Design the toothed shaft that raises a microscope's condenser when the user turns a knob on its left end. Positions run along the shaft from the middle of the rack, right positive.
- Guide block: from -17 to +17 mm. Its bore is 9.5 mm from the right face to -5 mm, then 6 mm.
- Rack: module 0.5, 20 degrees, 8 mm wide, pitch line 4 mm from the axis.
- Knob: 6 mm bore from -17.6 to -34.2 mm. An M3 screw, 6 mm long under its head, seats on the knob at -34.2 mm. An M3 set screw through the knob's side locks it to the shaft at -22.5 mm.
- A spring washer between block and knob pulls the shaft left with 30 N; its drag holds the condenser, about 1 N.
- The 16 mm of lift takes less than one turn.
- Knob torque: 40 N mm.
- The shaft goes in from the right. 2,000 a year, used at 5 to 40 °C.

Assembly from the right sets the order of diameters. Sixteen teeth of module 0.5 have a 9 mm tip circle, which passes the 9.5 mm bore; one tooth more would fill it. A turn lifts the condenser by π x 8 = 25.1 mm, so 16 mm takes 0.64 turn. The teeth are 9 mm wide and cover the rack.

Behind them a 9.45 mm journal, 5.5 mm long, runs in the bore that the teeth came through. The left journal is 5.95 mm. The same diameter continues for 7 mm between teeth and right journal, as run-out for the hob.

An 11.5 mm head bears on the block against the washer's 30 N. Its slot holds the shaft while the knob's screw is turned in until the washer's gap is 0.6 mm; further in, it would add to the 30 N and stiffen the knob. The set screw is tightened at that gap. The other end is tapped M3, 7 mm deep, and stops 0.2 mm short of the screw's seat, so that the screw presses on the knob. With 30 N, friction of 0.15 and a mean radius of 4 mm, that grip alone slips at 30 x 0.15 x 4 = 18 N mm, so the set screw has to carry the knob's 40 N mm. It bears on solid metal, as the drilled hole below the thread ends at -25.5 mm.

Stainless 303 turns and hobs well and needs no coating on the teeth, which carry 40 / 4 = 10 N.

CAD program (build123d, mm):

```python
"""Condenser pinion."""

from math import acos, cos, degrees, pi, radians, sin, tan
from build123d import *

CUT = Mode.SUBTRACT
UP = (0, 0, 1)
PLAY = 0.05
PITCH = {2: 0.4, 2.5: 0.45, 3: 0.5, 4: 0.7}
MODULE = 0.5
BACKLASH = 0.05
BLOCK_X = 17
LIFT_TEETH = 16


def polar(r, angle, *z):
    return (r * cos(radians(angle)), r * sin(radians(angle)), *z)


def block(x0, x1, y0, y1, z0, z1):
    return Solid.make_box(x1 - x0, y1 - y0, z1 - z0, Plane((x0, y0, z0)))


def rod(d, length, start=(0, 0, 0), way=UP, draft=0):
    """A round bar or hole from start along way; with draft it widens as it goes."""
    plane = Plane(origin=start, z_dir=way)
    return Solid.make_cone(d / 2, d / 2 + length * tan(radians(draft)), length, plane) if draft else Solid.make_cylinder(d / 2, length, plane)


def tapped(d, depth, start, way):
    """A blind metric thread and the drilled hole below it."""
    return rod(d, depth, start, way) + rod(d - PITCH[d], depth + 3 * PITCH[d], start, way)


def turned(*outline, edge=0.25):
    """Revolves an outline of (diameter, z) about z, and breaks its square outside edges."""
    p = [Vector(d / 2, z) for d, z in outline]
    sense, points = sum(a.cross(b).Z for a, b in zip(p, p[1:] + p[:1])), []
    for a, b, c in zip(p[-1:] + p, p, p[1:] + p[:1]):
        u, v = (b - a).normalized(), (c - b).normalized()
        square = edge and b.X and u.cross(v).Z * sense > 0 and abs(u.dot(v)) < 0.1 and min((b - a).length, (c - b).length) > 2.2 * edge
        points += [b - u * edge, b + v * edge] if square else [b]
    with BuildPart() as part:
        with BuildSketch(Plane.XZ):
            Polygon(*points, align=None)
        revolve(axis=Axis.Z)
    return part.part


def gear(teeth, z0, z1, module=MODULE, helix=0):
    """Involute teeth, 20 degrees; at mid width one tooth points along +x."""
    r = module * teeth / 2
    base, root, tip = r * cos(radians(20)), r - 1.25 * module, r + module
    involute = lambda q: degrees(tan(acos(min(base / q, 1))) - acos(min(base / q, 1)))
    half = lambda q: degrees((pi * module - BACKLASH * module / MODULE * 2) / 4 / r) + involute(r) - involute(q)
    twist, low, edges = degrees((z1 - z0) * tan(radians(helix)) / r), max(base, root), []
    for k in range(teeth):
        mid = 360 * k / teeth - twist / 2
        rise, fall = ([polar(q, mid + s * half(q), z0) for q in (low, (low + tip) / 2, tip)] for s in (-1, 1))
        gap = [fall[0], *([polar(root, mid + half(low), z0), polar(root, mid + 360 / teeth - half(low), z0)] if root < low else []), polar(low, mid + 360 / teeth - half(low), z0)]
        edges += [Edge.make_three_point_arc(*rise), Edge.make_line(rise[2], fall[2]), Edge.make_three_point_arc(*fall[::-1]), *map(Edge.make_line, gap, gap[1:])]
    face = Face(Wire(edges))
    return Solid.extrude_linear_with_rotation(face, (0, 0, z0), (0, 0, z1 - z0), twist) if helix else Solid.extrude(face, (0, 0, z1 - z0))


def slotted(blank, top):
    with BuildPart() as part:
        add(blank)
        add(block(-20, 20, -0.5, 0.5, top - 0.8, top + 1), mode=CUT)
    return part.part


LIFT_SPAN, LIFT_KNOB_X = (-4.5, 4.5), -36
teeth = True

(a, b), head = LIFT_SPAN, BLOCK_X + 2.5
with BuildPart() as part:
    add(turned((0, LIFT_KNOB_X + 2), (6 - PLAY, LIFT_KNOB_X + 2), (6 - PLAY, 11.5), (9.5 - PLAY, 11.5), (9.5 - PLAY, BLOCK_X), (11.5, BLOCK_X), (11.5, head), (0, head)))
    add(gear(LIFT_TEETH, a, b) if teeth else rod(MODULE * (LIFT_TEETH + 2), b - a, (0, 0, a)))
    add(tapped(3, 7, (0, 0, LIFT_KNOB_X + 2), UP), mode=CUT)

result = slotted(part.part, head)
```
